The first gear of a small wheel drive goes on a brushed motor's shaft. Levels count from the motor's mounting face.

The shaft is 2.00 in diameter and ends at 8. From 2.8 to 6.3 it is knurled to 2.06. The motor's own boss ends at 1.7. The mating wheel is nylon with 36 teeth of module 0.5 at 20°, its profile shifted in by 0.3 of a module. It stands at 12.0 centres, with teeth from 3.3 to 6.3.

The pinion is fitted before the motor, so it has to pass through a 7.7 hole in the gear case. It runs at 4,500 rpm in either direction, and the motor can give 18 mN m at stall. It may never slip on the shaft. There is a little grease in the gearbox. Quantity: 400,000 a year.

Centres of 12.0 at module 0.5 make 48 teeth in all, so 12 are left for this gear. Twelve teeth would be undercut at 20°. Shifting the profile out by 0.3 of a module just avoids that and matches the wheel's shift. The tip is then 7.3 across and clears the 7.7 hole by 0.2 all round.

I choose free-cutting brass. A plastic pinion could creep and let go of so thin a shaft, while brass keeps its grip on the knurl. The blank is turned and reamed from bar, then hobbed. The tooth load is small: 18 mN m at a 3 mm pitch radius is 6 N.

The bore is 2.0, so the 2.06 knurl bites, with a small lead-in at the motor's end. The wall from bore to tooth root is 1.5. A length of 4.5, from 2.8 to 7.3, covers the wheel's teeth with at least 0.5 to spare at each end.

The part in CadQuery (millimetres):

```python
"""Pinion. Z = 0 is its end toward the motor, at level 2.8; Z points away from the motor."""

import math
import cadquery as cq


def polar(radius, angle):
    return radius * math.cos(math.radians(angle)), radius * math.sin(math.radians(angle))


PINION_TEETH, SHIFT, PRESSURE_ANGLE = 12, 0.3, 20  # pinions shifted out, wheels as far in
MODULES = (0.5, 0.6, 0.7, 0.8)
THINNING = 0.05  # each tooth; a mesh has twice this backlash
PINION_Z = (2.8, 7.3)
SHAFT_D = 2


def root_radius(module, teeth, shift):
    return module * (teeth / 2 - 1.25 + shift)


def toothed(module, teeth, shift):
    """The outline of an involute spur gear, with a tooth on +X."""
    pitch, pressure = module * teeth / 2, math.radians(PRESSURE_ANGLE)
    base, root, tip = pitch * math.cos(pressure), root_radius(module, teeth, shift), pitch + module * (1 + shift)
    thickness = module * (math.pi / 2 + 2 * shift * math.tan(pressure)) - THINNING

    def half(radius):
        roll = math.acos(min(base / radius, 1))
        return math.degrees(thickness / (2 * pitch) + math.tan(pressure) - pressure - math.tan(roll) + roll)

    foot = root + 0.25 * module
    radii = [foot + (tip - foot) * k / 4 for k in range(5)]
    outline = cq.Workplane("XY").moveTo(*polar(foot, -half(foot)))
    for k in range(teeth):
        at, step = 360 * k / teeth, 360 / teeth
        outline = (
            outline.spline([polar(r, at - half(r)) for r in radii[1:]], includeCurrent=True)
            .threePointArc(polar(tip, at), polar(tip, at + half(tip)))
            .spline([polar(r, at + half(r)) for r in reversed(radii[:-1])], includeCurrent=True)
            .threePointArc(polar(root, at + step / 2), polar(foot, at + step - half(foot)))
        )
    return outline.close()


lead = 0.2
result = (
    toothed(MODULES[0], PINION_TEETH, SHIFT)
    .extrude(PINION_Z[1] - PINION_Z[0])
    .faces("<Z")
    .workplane(origin=(0, 0, 0))
    .cskHole(SHAFT_D, SHAFT_D + 2 * lead, 90)
)
```
